Left half of the drive housing in a walking toy robot; it meets the right half at x 0. Positions are (y backward from the neck axis, z from the floor), in mm.

- Hip shaft, 4 mm, fixed: (3.5, 90.5). Link shaft, 2 mm, fixed: (−3.3, 84.2).
- Crankshaft, 3 mm, 114 rpm: (3.5, 79.5). A forced leg puts 100 N on its bearing.
- Crown gear's shaft, 2 x 14, centred on x 0: (−2.3, 98.0).
- Gears reach x 5.9. The crown gear ends at x 1.2 and the third gear at 5.6.
- Outside, the crank and the levelling link (on the link shaft) start at x 7.6 and the thigh at 9.6.
- Motor, upright: 20.1 x 15.1 x 25, axis at y −2.3, from z 108.3 up. It gets warm.
- Control board, 19 x 19 x 1: back face at y −11.25, middle at z 115.7.
- Arm rocker, bore about 6 mm: hangs at (0, 129).
- Neck post, 5 mm stub: stands at z 136.9.
- Battery door's nut, M2, at x 0: front face at y 16.4, middle at z 112.5. Its screw can push it forward.
- 100,000 a year.

One half has to place every shaft, the motor, the board, an arm and the neck, so I mould them all into a single ABS piece with 1.1 mm walls, pulled sideways.

The bores differ by duty. Hip and link shafts are gripped in holes of 3.98 and 1.98 mm, and the crankshaft runs in 3.1 mm. The crown gear's shaft lies in a hole that is closed at x 7.1, so it can't wander out. The hip boss reaches x 9.5, which grips the shaft over 3.5 mm.

The crankshaft's bearing is the weak place: 100 N / (3 x 1.5 mm) = 22 MPa, about half of what ABS yields at.

Pads end 0.1 mm from the crown gear and the third gear and keep both in line. Side and rear vents let the motor's heat out. The front one adds next to nothing, as the board covers it from 0.2 mm away. A slot holds the board by its edges. Two fins end 0.1 mm in front of the door's nut, so its screw can't push it out.

Three pilots take 2 x 12 screws from the right half.

The part in CadQuery (millimetres):

```python
"""Gearbox left."""

import math
import cadquery as cq

WALL = 1.3
RIB = 1
DRAFT = 1
SHUT_OFF = 3  # draft of a window's edges, along which the mould's halves shut on each other
CORNER_R, ROOT_R = 0.55, 0.3  # inside corners between walls, and the roots of ribs and bosses
GAP = 0.1  # between pieces that lie on each other
PILOT_D, BOSS_D = 1.6, 4.2
SHAFT_D, CRANKSHAFT_D, HIP_SHAFT_D = 2, 3, 4
RUN = 0.1
SNUG = -0.02
RUN_D = SHAFT_D + RUN
PIN_HOLE_D = SHAFT_D + SNUG
SHOULDER_Z = 129
HIP_Y, HIP_Z = 3.5, 90.5
MODULE = 0.5
SECOND_MESH = (8, 30, 0.55, 0.8, 1.25)
THIRD_MESH = (13, 24, 0.45, 1, 1.1)
OUTPUT_MESH = (8, 25, 0.5, 0.85, 1.2)
SECOND_CENTRES, THIRD_CENTRES, OUTPUT_CENTRES = (MODULE * (mesh[0] + mesh[1]) / 2 for mesh in (SECOND_MESH, THIRD_MESH, OUTPUT_MESH))
CRANK_DROP = 11
LINK_DROP = (THIRD_CENTRES ** 2 - OUTPUT_CENTRES ** 2 + CRANK_DROP ** 2) / (2 * CRANK_DROP)
LINK_Y = HIP_Y - math.sqrt(THIRD_CENTRES ** 2 - LINK_DROP ** 2)
MOTOR_Y, MOTOR_Z = -2.3, 108.3  # the middle of the motor's front face
HIP = (HIP_Y, HIP_Z)  # this shaft also carries the second gear
CRANK = (HIP_Y, HIP_Z - CRANK_DROP)
LINK_TOP = (LINK_Y, HIP_Z - LINK_DROP)  # this shaft also carries the third gear
CROWN = (MOTOR_Y, HIP_Z + math.sqrt(SECOND_CENTRES ** 2 - (HIP_Y - MOTOR_Y) ** 2))
GEAR_ROOM, GEAR_WALL = 6, 1.1  # half the gearbox's inner width
GEAR_REAR_Y = HIP_Y + 8.2
CROWN_X = (-4, -2.9, -1.2, 1.2)  # back of the disc, root of the teeth, start and end of the pinion
THIRD_X = (1, 4.4, 5.6)
THRUST_X = 7.5  # the bosses of crankshaft and link shaft end here, 0.1 short of crank and link
CROWN_SHAFT_L = 14
CRANK_D = 6
HIP_BOSS_D, HIP_BOSS_X = 6.2, 9.6  # the thigh's bearing, which reaches through the lever and locates it
LINK_BOSS_D = 4.8
NECK_STUB_D, NECK_STUB_Z, SOCKET_TOP_Z = 5, 136.9, 140  # the neck post stands in a socket on the gearbox
ROCKER_PEG_D, ROCKER_PEG_X = 5.7, 21  # the rockers hang on pegs of the gearbox
MOTOR_D = 20.1
MOTOR_FLATS = 15.1
MOTOR_L = 25
MOTOR_BOSS_D = 6.1
MOTOR_REAR_D, MOTOR_REAR_H = 10, 2  # the 130's rear bearing, on its end cap
CAN_Y = (MOTOR_Y - MOTOR_FLATS / 2 - 0.15, MOTOR_Y + MOTOR_FLATS / 2 + 0.15)
CAN_Z = (MOTOR_Z - 0.1, MOTOR_Z + MOTOR_L + 0.1)
CAN_X = MOTOR_D / 2 + 0.05
GEARBOX_SCREWS = ((-5.8, 75), (8.5, 100.2), (-13.1, 129.2))
BOARD_Y, BOARD_W, BOARD_H, BOARD_T = CAN_Y[0] - GEAR_WALL - 0.15, 19, 19, 1
BUTTON_Z = 115.7
CRADLE_Z = 127.4
DOOR_Y = 19.3
DOOR_SCREW_Z = 112.5
NUT_T = 1.6


def moved(points, at):
    return [(p[0] + at[0], p[1] + at[1], *p[2:]) for p in points]


def frame(a0, a1, b0, b1, r=0):
    return [(a0, b0, r), (a1, b0, r), (a1, b1, r), (a0, b1, r)]


def outline(plane, points):
    """A closed outline through the points on the workplane, each rounded by its radius."""
    corners, radii = [cq.Vector(p[0], p[1]) for p in points], [p[2] if len(p) > 2 else 0 for p in points]
    runs = []
    for before, here, after, r in zip(corners[-1:] + corners, corners, corners[1:] + corners[:1], radii):
        if r:
            u, v = (before - here).normalized(), (after - here).normalized()
            half = u.getAngle(v) / 2
            runs.append([here + u * (r / math.tan(half)), here + (u + v).normalized() * (r / math.sin(half) - r), here + v * (r / math.tan(half))])
        else:
            runs.append([here])
    path = plane.moveTo(runs[0][-1].x, runs[0][-1].y)
    for run in runs[1:] + runs[:1]:
        path = path.lineTo(run[0].x, run[0].y)
        if len(run) > 1:
            path = path.threePointArc((run[1].x, run[1].y), (run[2].x, run[2].y))
    return path.close()


def prism(points, start, end, draft=0, edge=0):
    """The outline (y, z, corner radius) extruded along x from start to end, narrowing by the draft, its far edge rounded."""
    way = 1 if end > start else -1
    plane = cq.Workplane(cq.Plane((start, 0, 0), (0, 1, 0), (way, 0, 0)))
    solid = outline(plane, [(p[0], way * p[1], *p[2:]) for p in points][::way]).extrude(abs(end - start), taper=draft)
    return solid.faces(">X").edges().fillet(edge) if edge else solid


def turned(profile, at):
    """A body of revolution along x from its profile (place along the axis, radius, corner radius)."""
    return outline(cq.Workplane("XZ", origin=(0, *at)), profile).revolve(360, (0, 0, 0), (1, 0, 0))


def post(d, at, start, end, draft=0, lead=0, level=None):
    """A boss, peg or hole of diameter d at its end, wider toward its start by the draft; lead chamfers the end.

    With a level, its root is rounded where it rises from the flat wall there."""
    root = d / 2 + abs(end - start) * math.tan(math.radians(draft))
    tip = [(end - math.copysign(lead, end - start), d / 2), (end, d / 2 - lead)] if lead else [(end, d / 2)]
    foot = [(start, root)]
    if level is not None:
        r = root + (d / 2 - root) * (level - start) / (tip[0][0] - start)
        foot = [(start, root + 1), (level, root + 1), (level, r, ROOT_R)]
    return turned([(start, 0), *foot, *tip, (end, 0)], at)


def pilot(at, meet, floor):
    """A cored pilot hole with its lead-in."""
    return turned([(meet - 0.1, 0), (meet - 0.1, PILOT_D / 2 + 0.35), (meet + 0.3, PILOT_D / 2),
                   (floor, PILOT_D / 2 - 0.01 * (floor - meet)), (floor, 0)], at)


def gearbox_form(grow=0):
    """The rooms of gears and motor, or with grow the walls round them."""
    front, rear, floor = CAN_Y[0] - grow, GEAR_REAR_Y + grow, CRANK[1] - 6.95 - grow
    roof, edge, hidden = CAN_Z[0] - GEAR_WALL + grow, CORNER_R + 0.4 * grow, 0 if grow else 0.8  # the outer roof lies in the motor's floor
    gears = ((front, 81, 3), (-8 - grow, floor, 2 + grow), (rear - 1.8, floor, 6.6 + grow), (rear, 88, 8 + grow),
             (rear, 101.8 + grow / 2, 2 + grow), (CAN_Y[1] + grow, roof, hidden), (front, roof, hidden))
    can = frame(front, CAN_Y[1] + grow, CAN_Z[0] - grow, CAN_Z[1] + grow, edge + 0.15)
    return [prism(gears, 0, GEAR_ROOM + grow, DRAFT * 0.6, edge),
            prism(can, 0, CAN_X + grow, DRAFT * 0.6, edge)]


def motor_openings():
    """For the motor's front bearing, and for its rear bearing and terminals."""
    r, low, high = MOTOR_REAR_D / 2 + 0.15, CAN_Z[1] - 1, CAN_Z[1] + MOTOR_REAR_H + 0.45
    seat = (cq.Workplane("XY", origin=(0, 0, low - 1))
            .moveTo(-r, CAN_Y[0]).lineTo(r, CAN_Y[0]).lineTo(r, MOTOR_Y)
            .threePointArc((0, MOTOR_Y + r), (-r, MOTOR_Y)).close()
            .extrude(high - low + 2))
    return [cq.Workplane("XY", origin=(0, MOTOR_Y, MOTOR_Z - 2)).circle((MOTOR_BOSS_D + 0.06) / 2).extrude(3),
            seat.intersect(prism(frame(CAN_Y[0] + 0.7, CAN_Y[1], low, high), -1, r + 1, SHUT_OFF))]


def motor_vents():
    """Openings in the side, in front and behind. Those in the side and behind let the motor's heat out into the chest; the board covers the front one."""
    return [prism(frame(MOTOR_Y - 5.8, MOTOR_Y + 5.8, MOTOR_Z + 1.8, CRADLE_Z - 2.8, 1.5), CAN_X - 1, CAN_X + GEAR_WALL + 1, SHUT_OFF),
            prism(frame(CAN_Y[0] - 1.6, CAN_Y[0] + 1, MOTOR_Z + 2.5, MOTOR_Z + 15), -1, 6.5, DRAFT),
            prism(frame(CAN_Y[1] - 1, CAN_Y[1] + 2, MOTOR_Z + 8.5, MOTOR_Z + 22), -1, 6.5, SHUT_OFF)]


def board_pocket():
    """The slot that holds the control board by its sides, and the opening in front of it for plugs and wires."""
    def cut(front, back, reach, more, draft):
        return prism(frame(front, back, BUTTON_Z - BOARD_H / 2 - more, BUTTON_Z + BOARD_H / 2 + more), 0, reach, draft)

    wall, lip = BOARD_Y + 0.2, BOARD_W / 2 - 0.9
    return [cut(BOARD_Y - BOARD_T - 0.14, wall, BOARD_W / 2 + 0.05, 0.14, DRAFT * 0.6),
            cut(BOARD_Y - 5, wall, BOARD_W / 2, 2, DRAFT * 0.6).intersect(cut(BOARD_Y - 4, wall + 1, lip, 1.5, SHUT_OFF))]


def neck_socket():
    return (cq.Workplane("XZ")
            .polyline([(0, NECK_STUB_Z - GAP), (NECK_STUB_D / 2 + 0.08, NECK_STUB_Z - GAP), (NECK_STUB_D / 2 + 0.08, SOCKET_TOP_Z - 0.3),
                       (NECK_STUB_D / 2 + 0.38, SOCKET_TOP_Z + 0.1), (0, SOCKET_TOP_Z + 0.2)])
            .close().revolve(360, (0, 0, 0), (0, 1, 0)))


def rocker_peg_core():
    r, floor = ROCKER_PEG_D / 2 - 1, CAN_X + GEAR_WALL
    return turned([(floor, 0), (floor, r, ROOT_R), (ROCKER_PEG_X + 1, r + 0.12), (ROCKER_PEG_X + 1, 0)], (0, SHOULDER_Z))


def backing_fins():
    """They stand behind the door's nut."""
    y, thick, reach = DOOR_Y - WALL - NUT_T, 1.2, 2.6
    return [prism(frame(CAN_Y[1] + 0.5, y - GAP, z - thick / 2, z + thick / 2), 0, reach, DRAFT * 0.55)
            for z in (DOOR_SCREW_Z - 1.8, DOOR_SCREW_Z + 1.8)]


def joined(body, shapes):
    for shape in shapes:
        body = body.union(shape)
    return body


def without(body, shapes):
    for shape in shapes:
        body = body.cut(shape)
    return body


wall_x = GEAR_ROOM + GEAR_WALL
gears, can = gearbox_form(GEAR_WALL)
box = gears.union(can)
box = joined(box, [post(d, at, GEAR_ROOM, end, DRAFT, level=wall_x) for at, d, end in (
    (HIP, HIP_BOSS_D + 0.4, HIP_BOSS_X - GAP), (LINK_TOP, LINK_BOSS_D, THRUST_X), (CRANK, CRANK_D, THRUST_X), (CROWN, 4.4, CROWN_SHAFT_L / 2 + GAP + RIB))])
box = box.union(prism(frame(BOARD_Y - BOARD_T - 1.2, CAN_Y[0] + 0.3, BUTTON_Z - BOARD_H / 2 - 1.1, BUTTON_Z + BOARD_H / 2 + 1.1, 0.9),
                      0, BOARD_W / 2 + 1.1, DRAFT * 0.6, 0.5))
box = without(box, board_pocket())
peg = post(ROCKER_PEG_D, (0, SHOULDER_Z), CAN_X, ROCKER_PEG_X, DRAFT * 0.6, 0.3, level=CAN_X + GEAR_WALL)
box = joined(box, [peg, *backing_fins()])

# the neck's socket is open in front for the eye's wires
neck = cq.Workplane("XY", origin=(0, 0, CAN_Z[1] + 0.5)).circle((NECK_STUB_D + 2.2) / 2).extrude(SOCKET_TOP_Z - CAN_Z[1] - 0.5)
box = box.union(neck.intersect(prism(frame(-1.6, 5, CAN_Z[1], SOCKET_TOP_Z), 0, 5, DRAFT * 0.6)))
box = box.union(prism(frame(1, 5, CAN_Z[1] + 0.5, NECK_STUB_Z), 0, 3.4, DRAFT * 0.6))  # its foot, behind the motor's rear bearing
box = without(box, [*gearbox_form(), rocker_peg_core(), neck_socket()])

end = wall_x - 0.2
box = joined(box, [post(BOSS_D, at, end, 0, DRAFT * 0.6) for at in GEARBOX_SCREWS[:2]])
box = box.union(post(BOSS_D + 0.4, GEARBOX_SCREWS[2], 0, end, DRAFT * 0.6))
ties = moved(((-3.7, 1.9), (-2.6, -2.8, 1.6), (1.9, -2.9), (1.9, 0), (0, 1.9)), GEARBOX_SCREWS[0]), moved(frame(0.6, 3.6, -1.9, 1.9), GEARBOX_SCREWS[1])
box = joined(box, [prism(tie, GEAR_ROOM, 0, DRAFT * 0.6) for tie in ties])  # from the inner bosses to the wall
box = box.union(post(4, CROWN, GEAR_ROOM + 0.5, CROWN_X[3] + GAP, DRAFT, level=GEAR_ROOM))  # the crown gear runs against it
box = box.union(post(4, LINK_TOP, GEAR_ROOM + 0.5, THIRD_X[2] + GAP))  # and the third gear against this pad
box = without(box, [pilot(at, 0, wall_x + 0.1) for at in GEARBOX_SCREWS])
box = without(box, [*motor_openings(), *motor_vents()])
box = without(box, [post(d, at, 0, end) for at, d, end in (
    (HIP, HIP_SHAFT_D + SNUG, HIP_BOSS_X), (LINK_TOP, PIN_HOLE_D, 9), (CRANK, CRANKSHAFT_D + RUN, 9), (CROWN, RUN_D, CROWN_SHAFT_L / 2 + GAP))])

result = box
```
